The steered front axle of a 30 t cart is a closed box, and this is its bottom plate. From the axle's middle, two vertical 80 mm kingpins stand 600 mm to each side, in bronze bushes 90 mm outside with a collar on the plate's upper face; bush pressure should stay under 25 MPa. The box's two long webs stand on the plate, with their outer faces 80 mm fore and aft of the middle, and end 480 mm out. Each wheel's rim turns with its kingpin, up to 30 degrees, in a plane 80 mm outboard of the pin. At worst each kingpin pulls outward with 88 kN, and bending of the axle pulls the middle of the plate with 317 kN. Ten are made a year.

The bushes set the thickness. In a 60 mm plate a bush 59 long sees 88 kN / (80 x 59) = 19 MPa over its plain bore. That is beyond light laser work, so the plate is flame-cut from S355.

It is 190 wide, which leaves 15 mm outside each web for the weld. The middle then sees 317 kN over 11,400 mm², 28 MPa. The eyes have a radius of 72, like the upper plate's, which the rim passes at 8 mm; here the rim also runs 13.5 mm below the plate, so the gap is about 16 mm. Round the bush stay 27 mm of steel, with 27 MPa beside the bore. The flanks run off the eyes at 35 degrees, more than the wheel steers, so at full lock they still clear the rim, which curves up beside them, by about 13 mm.

Welding pulls the plate out of true, so the bores are finished afterwards, in line with the upper plate's. In the same setting the upper faces of the eyes are skimmed by 0.5 mm, square to the bores, for the bush collars. The skim takes the 0.4 mm edge break off with it and would leave the upper outer edges of the eyes sharp, so they are broken by 0.4 mm again before the axle is painted.

The part in CadQuery (millimetres):

```python
"""Lower axle plate."""

import math
import cadquery as cq

DECK_W = 2000
SIDE_X = DECK_W / 2
SKIM = 0.5  # taken off a seat after welding
EDGE_BREAK = 0.4  # on cut edges that a hand meets, where the piece is too large to tumble
TYRE_W = 305
WHEEL_X = SIDE_X - 15 - TYRE_W
KINGPIN_X = 600
RIM_GAP, EYE_FLANK = 8, 35  # the wheel's rim runs this far from the upper eye; the eye's flanks lean back further than the wheel steers
AXLE_PLATE_T = 60
AXLE_HALF_W = 95
AXLE_EYE_R = WHEEL_X - KINGPIN_X - RIM_GAP
KING_BUSH_D = 90
EYE_SEAT_X = KINGPIN_X - 65


def axle_plate_blank():
    """Its corners run into the eyes on a tangent, clear of the steered wheels."""
    flank = math.radians(EYE_FLANK)
    touch_x = KINGPIN_X + AXLE_EYE_R * math.cos(flank)
    touch_y = AXLE_EYE_R * math.sin(flank)
    shoulder = touch_x - (AXLE_HALF_W - touch_y) * math.tan(flank)
    tip = KINGPIN_X + AXLE_EYE_R
    return (
        cq.Workplane("XY")
        .moveTo(-shoulder, -AXLE_HALF_W)
        .lineTo(shoulder, -AXLE_HALF_W)
        .lineTo(touch_x, -touch_y)
        .threePointArc((tip, 0), (touch_x, touch_y))
        .lineTo(shoulder, AXLE_HALF_W)
        .lineTo(-shoulder, AXLE_HALF_W)
        .lineTo(-touch_x, touch_y)
        .threePointArc((-tip, 0), (-touch_x, -touch_y))
        .close()
        .pushPoints([(-KINGPIN_X, 0), (KINGPIN_X, 0)])
        .circle(KING_BUSH_D / 2)
        .extrude(AXLE_PLATE_T)
    )


def eye_seats(z):
    """Both ends of an axle plate are faced square to the kingpins' bores."""
    x = EYE_SEAT_X + AXLE_EYE_R
    return (
        cq.Workplane("XY", origin=(0, 0, z))
        .pushPoints([(-x, 0), (x, 0)])
        .box(2 * AXLE_EYE_R, 2 * AXLE_HALF_W, SKIM, centered=(True, True, False))
    )


# round holes are left out
plate = axle_plate_blank().faces("|Z").edges().filter(lambda e: not e.IsClosed()).chamfer(EDGE_BREAK)
plate = plate.cut(eye_seats(AXLE_PLATE_T - SKIM))
# the skim took the break off their outer edges; the steps along y stay
plate = (
    plate.faces("|Z")
    .faces(">Z[-2]")
    .edges("not |Y")
    .filter(lambda e: not e.IsClosed())
    .chamfer(EDGE_BREAK)
)
plate = plate.faces("<Z").edges("%CIRCLE").filter(lambda e: e.IsClosed()).chamfer(EDGE_BREAK)

result = plate
```
